This piston turns an air signal into the push that shifts a valve spool. It runs in a 19 mm cylinder. Measured from the cylinder's open end, a stop ring on the valve body (13 mm outside, 10 mm bore, chamfered to a flat from 10.6 to 12.4 mm) stands at 3.5 mm and the cylinder's floor at 12 mm. Travel between them is 4 mm.

The signal enters through a 9.7 mm hole in the middle of the floor. Round that hole the floor is flat out to 13 mm, then grooved to 16.6 mm. On the other side the piston pushes on the spool's flat end, 9.7 mm in diameter with a 2.8 mm centre hole, without being fixed to it. At 2 bar the spool pushes back with 26 N before it moves.

The seal is a U-cup, 19 x 15 x 2.2 mm. Proof pressure is 12 bar, or 340 N on the stop ring. Expect dry air, 10 million strokes and 100,000 pieces a year. An assembler must not be able to cause harm by fitting it backwards.

The two stops are 8.5 mm apart, so with 4 mm of travel the piston is 4.5 mm long. I mould it in acetal, which slides on metal and can take the stop: 340 N on about 33 mm² of ring is under 11 MPa.

An 18.8 mm flange, 2.1 thick, backs the U-cup. The seal slips onto an open 15 mm step, so the mould needs no slides and no split line crosses the seat.

The crown is cored 2.3 mm deep, which keeps its floor and rim near 2.2 mm. The rim round this cup rests on the floor and could seal there. Air at 2 bar would then push on a 10.5 mm circle with only 17 N, less than the spool's 26 N. Two slots, 2 wide and 0.4 deep, let it over the rim to the full area.

A 4 mm hub stands flush with the rim. If the piston is reversed, the 9.7 mm spool meets the hub instead of dropping into the cup.

The part in CadQuery (millimetres):

```python
"""Piston. The flat face on z = 0 bears on the spool; the seal sits on an open step, and air and the spool's push both keep the flange against it."""

import math
import cadquery as cq

SHALLOW_DRAFT = 3
LIP_ROOT = 15
PISTON_D, PISTON_L, PISTON_FLANGE, PISTON_EDGE = 18.8, 4.5, 2.1, 0.2
CUP_D, CUP_DEPTH, CUP_R, HUB_D, CROWN_SLOT_W, CROWN_SLOT_DEPTH = 10.5, 2.3, 0.8, 4, 2, 0.4

piston = (
    cq.Workplane("XY")
    .circle(PISTON_D / 2)
    .extrude(PISTON_FLANGE)
    .union(cq.Workplane("XY").circle(LIP_ROOT / 2).extrude(PISTON_L))
    .faces(">Z")
    .edges()
    .chamfer(PISTON_EDGE)
)

# The crown is cored round a hub that is flush with its rim
draft = CUP_DEPTH * math.tan(math.radians(SHALLOW_DRAFT))
coring = (
    cq.Workplane("XZ")
    .polyline([
        (HUB_D / 2, PISTON_L),
        (HUB_D / 2 + draft, PISTON_L - CUP_DEPTH),
        (CUP_D / 2 - draft, PISTON_L - CUP_DEPTH),
        (CUP_D / 2, PISTON_L),
    ])
    .close()
    .revolve(360, (0, 0, 0), (0, 1, 0))
    .faces("<Z")
    .edges()
    .fillet(CUP_R)
)
piston = piston.cut(coring)

# Two slots let pilot air over the rim while it rests on the cylinder's floor
slots = (
    cq.Workplane("XY", origin=(0, 0, PISTON_L))
    .rarray(LIP_ROOT, 1, 2, 1)
    .box(LIP_ROOT / 2, CROWN_SLOT_W, 2 * CROWN_SLOT_DEPTH)
)
piston = piston.cut(slots)

result = piston
```
